Please design the axle for a toy robot's driven wheel. The wheel and its gear are pinned together and turn on it at 77 rpm. A child assembles it without tools and takes it apart again.

Datum is the body's outer face. Inward, the socket is 4.6 mm across for 3.8 mm, with ribs that grip a 4.5 mm pin, then 3.1 mm for 3 mm, then open. Outward, the gear's bore is 4.7 mm from 0.2 to 3.2 mm. From there gear and wheel have 3.2 mm bores up to 11.6 mm, but for a 4 mm recess in the gear's outer face, from 5.2 to 6.5 mm. A lip with a 2.6 mm hole follows to 12.8 mm, then a 4 mm recess to the hub's face at 14.1 mm.

The floor pushes up with 0.6 N at 11.2 mm, and the gear teeth push with up to 2.2 N at 3.7 mm. 200,000 a year.

The load hangs outside the body, so the axle is thickest at the socket: 4.5 mm, from 3.8 mm inside the face to 3 mm outside. The bending there is 0.6 x 11.2 + 2.2 x 3.7 = 15 N·mm, or 1.7 MPa.

A 3 mm journal, at 2.4 MPa where it starts, carries on to 11.3 mm. It reaches through the wheel's hub, so the middle of the tyre stands under its bearing and does not hang beyond it.

Both ends are split and barbed. The inner one snaps behind the socket. The outer one, 2.4 mm thick, passes the lip and catches in the recess, flush with the hub. Its neck is 1.6 mm long for a 1.2 mm lip, so the wheel turns freely.

Acetal suits both the prongs and the dry running. All barbs lie in one plane, so the axle can be moulded lying in the parting plane without slides.

The part in FreeCAD (millimetres):

```python
"""Wheel axle. Its small end passes through the gear and catches behind a lip in the wheel's hub.

z = 0 is the shoulder inside the socket and z points into the body, whose outer face lies at z = -3.8. Sizes named _X are measured from the body's middle.
"""

import math

import FreeCAD as App
import Part
from FreeCAD import Vector

PEG_D, SMALL_PEG_D = 3.0, 2.4
FIT = 0.1  # clearance of a peg in its seat
PLAY = 0.2  # clearance of a running bore
SEAT_D = PEG_D + FIT
BARB, BARB_W = 0.3, 0.6  # height, and width as a share of the pin; on its way in a prong is strained about 3%
BARB_L, SLIT_L, SLIT_W = 1.2, 4.2, 0.9
LIP_L = 1.2
END_FLOAT = 0.2
LEAD_IN = 0.3
BODY_W = 26
FLANK_X = BODY_W / 2
AXLE_SEAT_L = 3.8
AXLE_NECK_L = 3
GEAR_OUT_X = 19.5
ARM_OUT_X = 27
HEAD_PIN_X = ARM_OUT_X + END_FLOAT
HEAD_PIN_FREE = HEAD_PIN_X - GEAR_OUT_X  # from the gear's outer face to under the heads of the pins that join wheel and gear
AXLE_D, AXLE_STEP_X, AXLE_SHOULDER_X = 4.5, 16, FLANK_X - AXLE_SEAT_L
HUB_L = HEAD_PIN_FREE - 0.1


def slit(tip_z, length, width=SLIT_W):
    """The room between the prongs of a peg that ends at tip_z; it is open along x."""
    room = Part.makeBox(2 * AXLE_D, width, 2 * length, Vector(-AXLE_D, -width / 2, tip_z - length))
    return room.makeFillet(0.3, [e for e in room.Edges if e.BoundBox.XLength > AXLE_D])


def snap_end(neck_l, d=PEG_D, hole_d=SEAT_D):
    """A peg on z = 0 for a hole neck_l long. Its barbs point along y; they are narrow and oval, so that the hole closes the prongs squarely."""
    crest_r, tip_z = hole_d / 2 + BARB, neck_l + BARB_L
    ramp = crest_r + 0.04 - d / 2
    barbs = Part.makeCone(d / 2 - 0.1, d / 2 + ramp, ramp + 0.1, Vector(0, 0, neck_l - 0.1))
    barbs = barbs.fuse(Part.makeCone(d / 2 + ramp, d / 2 - 0.1, BARB_L - ramp, Vector(0, 0, neck_l + ramp)))

    oval_r = (d + 0.1) / 2
    x = BARB_W * d / 2
    y = crest_r - oval_r + math.sqrt(oval_r**2 - x**2)
    oval = Part.Wire([
        Part.Arc(Vector(x, y, 0), Vector(0, crest_r, 0), Vector(-x, y, 0)).toShape(),
        Part.LineSegment(Vector(-x, y, 0), Vector(-x, -y, 0)).toShape(),
        Part.Arc(Vector(-x, -y, 0), Vector(0, -crest_r, 0), Vector(x, -y, 0)).toShape(),
        Part.LineSegment(Vector(x, -y, 0), Vector(x, y, 0)).toShape(),
    ])
    barbs = barbs.common(Part.Face(oval).extrude(Vector(0, 0, tip_z)))
    return barbs.fuse(plain_peg(tip_z, d)).removeSplitter()


def plain_peg(length, d=PEG_D):
    peg = Part.makeCylinder(d / 2, length)
    return peg.makeChamfer(LEAD_IN, [e for e in peg.Edges if e.CenterOfMass.z > length - 0.001])


def snap_pin(steps, neck_l, d=PEG_D, hole_d=SEAT_D, slit_l=SLIT_L):
    """A pin whose shoulder is z = 0: its snap end points up, and (diameter, length) steps go down from it."""
    cylinders = []
    z = 0
    for step_d, length in steps:
        z -= length
        cylinders.append(Part.makeCylinder(step_d / 2, length, Vector(0, 0, z)))
    pin = cylinders[0].multiFuse(cylinders[1:]).removeSplitter()
    pin = pin.makeFillet(0.3, [e for e in pin.Edges if e.CenterOfMass.z < z + 0.001])
    pin = pin.fuse(snap_end(neck_l, d, hole_d)).removeSplitter()
    return pin.cut(slit(neck_l + BARB_L, slit_l)).removeSplitter()


def flank_pin(steps, neck_l, d=PEG_D):
    """It snaps into the flank; its steps and a neck carry what turns on it, and a second snap end keeps that on."""
    pin = snap_pin(steps, AXLE_NECK_L)
    far_end = App.Placement(
        Vector(0, 0, -sum(length for _, length in steps)), App.Rotation(Vector(0, 1, 0), 180)
    ).toMatrix()
    pin = pin.fuse(snap_end(neck_l, d, d + PLAY).transformed(far_end)).removeSplitter()
    return pin.cut(slit(neck_l + BARB_L, SLIT_L).transformed(far_end)).removeSplitter()


neck_l = LIP_L + 2 * END_FLOAT

result = flank_pin([(AXLE_D, AXLE_STEP_X - AXLE_SHOULDER_X), (PEG_D, GEAR_OUT_X + HUB_L - BARB_L - neck_l - AXLE_STEP_X)], neck_l, SMALL_PEG_D)
Part.show(result)
```
